- Lower half of a clamp that holds a tube camera high above a crawler's deck.
- Datum: the camera's axis, at the clamp's middle; mm.
- Camera: 14 across, 46 long, 32 g. Its lens is 33 ahead of the clamp, so most of it overhangs.
- Posts: two clear plastic plates, each 6 thick and 14 long, from 8 to 14 on either side of the axis. Their tops are 9.5 below it. They can take M3 threads from outside.
- A separate cap closes the clamp from above with M3 screws at 12.5 on either side. It is opened often, to aim or change the camera.
- The picture must not nod. Allow a 20 N knock at the lens.
- Three a year, used wet.

The long overhang makes nodding the main risk: 20 N × 33 mm = 0.66 N m. The saddle sits on the posts' tops and grips them with two legs, each 4 mm thick. Each leg has two M3 holes 7 mm apart, because a single screw would be a pivot. The knock then puts 0.66/0.007/2 = 47 N on each screw.

Sintered PA12 forms bore, slot and holes in one piece without a mould. It is tough and does not scratch the camera.

The saddle is 14 mm long, like the posts, and 36 mm wide. Its top lies 0.5 mm below the axis, so the cap pinches the tube before the halves meet. Repeated opening would wear threads in nylon, so 4 mm holes take melted-in brass inserts, with 3.5 mm of wall on each side.

The model, in FreeCAD:

```python
"""Last camera saddle."""

import FreeCAD as App
import Part
from FreeCAD import Vector

DOWN = Vector(0, 0, -1)
FAR = Vector(0, 1, 0)
SIDES = (-1, 1)  # near, far
CLEARANCE = {1.4: 1.6, 2: 2.4, 3: 3.4, 4: 4.5, 5: 5.5, 6: 6.6}
CAMERA_D = 14
SADDLE_L = 14
SADDLE_HALF = 18
SADDLE_UNDER = 9.5
SADDLE_LEG = 21
SADDLE_SCREW = 15.5
PINCH_Y = 12.5
PINCH_GAP = 1
POST_Y, POST_T = 11, 6
SADDLE_PAIR = 7


def drill(shape, points, way, d, depth):
    return shape.cut([Part.makeCylinder(d / 2, depth, p, way) for p in points])


def clear(shape, points, way, size, depth):
    return drill(shape, points, way, CLEARANCE[size], depth)


def camera_saddle(*screw_xs):
    """The camera runs along x through the origin; the legs straddle the posts."""
    saddle = Part.makeBox(SADDLE_L, 2 * SADDLE_HALF, SADDLE_LEG - PINCH_GAP / 2,
                          Vector(-SADDLE_L / 2, -SADDLE_HALF, -SADDLE_LEG))
    inner = POST_Y + POST_T / 2
    posts = Part.makeBox(SADDLE_L, 2 * inner, SADDLE_LEG - SADDLE_UNDER,
                         Vector(-SADDLE_L / 2, -inner, -SADDLE_LEG))
    camera = Part.makeCylinder(CAMERA_D / 2, SADDLE_L, Vector(-SADDLE_L / 2, 0, 0), Vector(1, 0, 0))
    saddle = saddle.cut(posts).cut(camera).removeSplitter()
    corners = [e for e in saddle.Edges
               if abs(e.CenterOfMass.z + SADDLE_LEG) < 1e-3
               and abs(abs(e.CenterOfMass.x) - SADDLE_L / 2) < 1e-3]
    saddle = saddle.makeFillet(4, corners)
    saddle = drill(saddle, [Vector(0, s * PINCH_Y, -PINCH_GAP / 2) for s in SIDES], DOWN, 4, 7)
    saddle = clear(saddle, [Vector(x, -SADDLE_HALF, -SADDLE_SCREW) for x in screw_xs], FAR, 3, 2 * SADDLE_HALF)
    return saddle.removeSplitter()


result = camera_saddle(-SADDLE_PAIR / 2, SADDLE_PAIR / 2)
Part.show(result)
```
